A robot's torso, with two arms, is carried by one hollow gear. This part joins the two. Datum: the gear's output face on its axis, z up, y to the back; mm.

Below:
- twelve M6 threads on a 122 circle, first at 15°, and a 6 mm dowel at (0, 61), 6 proud
- a lid 107 across, 3 proud, that centres the part; its boss, 78 across, reaches z 7

Above:
- the torso bears at z 14, inside a recess 196 across, and is centred by a 110 bore
- its 9 mm screw holes, reached only from above: (0, −86), (±19, −84), (±55, 56), (±30, 65); an 8 mm dowel at (86, 0)
- two M4 pillars stand at (±22, 43) on z 17
- cables pass through the middle

Loads: 950 N m tilting, 833 N m torque. Indoors, some oil mist. 300 are needed a year.

All screws come from above, so the torso's must find threads in this part. C45 gives M8 threads the full 14 mm of thickness. The part is round apart from its holes: it is turned, then drilled in one set-up so that both patterns agree, and blackened against rust.

The disc is 194 mm across, 1 mm clear of the recess all round. A 107 mm recess sits on the gear's lid, and a spigot of 109.9 mm, 3 high, centres the torso.

The gear's screws sit in counterbores 7 mm deep, so their 6 mm heads stay under the torso's face, with 7 mm of steel beneath. At 833 N m each of the twelve passes 833 / 0.061 / 12 = 1.1 kN by friction. When the torso tilts forward, the four rear M8 share about 950 / (4 × 0.157) = 1.5 kN each, which is light for them.

The 80 mm bore clears the lid's boss and the cables.

The part in CadQuery (millimetres):

```python
"""Waist flange."""

import cadquery as cq

CLEAR = {2: 2.4, 2.5: 2.9, 3: 3.4, 4: 4.5, 5: 5.5, 6: 6.6, 8: 9}
HEAD_ROOM = {3: 6.5, 4: 8, 5: 10, 6: 11, 8: 14}
LEAD_IN = 0.5
PILOT_PLAY = 0.1
DOWEL_PLAY, REAMED = 0.1, 0.2  # in the hole that slips over a dowel; what a reamer takes

LID_PROUD = 3  # the output lid is the next link's pilot
LID_FLOAT = 0.1
LID_D = 107
BOSS_D = 78
OUTPUT_PCD, OUTPUT_THREAD, OUTPUT_COUNT, OUTPUT_FIRST = 122, 6, 12, 15

WAIST_D, WAIST_T, WAIST_PILOT = 194, 14, 110
TORSO_PCD, TORSO_THREAD = 172, 8  # the circle of the outermost ones and of the dowel
TORSO_PLACES = [(0, -86)] + [(side * x, y) for x, y in ((19, -84), (55, 56), (30, 65)) for side in (-1, 1)]
FLANGE_SEAT = 7  # under the heads of the output screws
PILLAR_THREAD, PILLAR_AT = 4, (22, 43)


def dowel_seat(thread):
    """The reamed hole that a dowel is pressed into, from z = 0 down, with the drilled hole beneath it."""
    core, full = thread - REAMED, thread + 0.5
    return (
        cq.Workplane("XZ")
        .polyline([
            (0, 0), (thread / 2, 0), (thread / 2, -full), (core / 2, -full),
            (core / 2, -full - 1), (0, -full - 1 - 0.18 * core),
        ])
        .close()
        .revolve(360, (0, 0), (0, 1))
    )


def waist_flange_contour():
    """Points (radius, z) of the turned outline."""
    over, top = LID_PROUD + LID_FLOAT, WAIST_T + LID_PROUD
    rim, pilot = WAIST_D / 2, (WAIST_PILOT - PILOT_PLAY) / 2
    bore, lid = (BOSS_D + 2) / 2, LID_D / 2
    return [
        (rim - LEAD_IN, 0), (rim, LEAD_IN),
        (rim, WAIST_T - LEAD_IN), (rim - LEAD_IN, WAIST_T),
        (pilot, WAIST_T),
        (pilot, top - LEAD_IN), (pilot - LEAD_IN, top),
        (bore + 2, top), (bore, top - 2),
        (bore, over), (lid, over),
        (lid, LEAD_IN), (lid + LEAD_IN, 0),
    ]


flange = (
    cq.Workplane("XZ")
    .polyline(waist_flange_contour())
    .close()
    .revolve(360, (0, 0), (0, 1))
)

flange = (
    flange.copyWorkplane(cq.Workplane("XY", origin=(0, 0, WAIST_T)))
    .polarArray(OUTPUT_PCD / 2, OUTPUT_FIRST, 360, OUTPUT_COUNT)
    .cboreHole(CLEAR[OUTPUT_THREAD], HEAD_ROOM[OUTPUT_THREAD], WAIST_T - FLANGE_SEAT)
    .pushPoints(TORSO_PLACES)
    .hole(TORSO_THREAD)
    .pushPoints([(0, OUTPUT_PCD / 2)])
    .hole(OUTPUT_THREAD + DOWEL_PLAY)
    .cut(dowel_seat(TORSO_THREAD).translate((TORSO_PCD / 2, 0, WAIST_T)))
)

result = (
    flange.copyWorkplane(cq.Workplane("XY", origin=(0, 0, WAIST_T + LID_PROUD)))
    .pushPoints([(side * PILLAR_AT[0], PILLAR_AT[1]) for side in (1, -1)])
    .hole(PILLAR_THREAD)
)
```
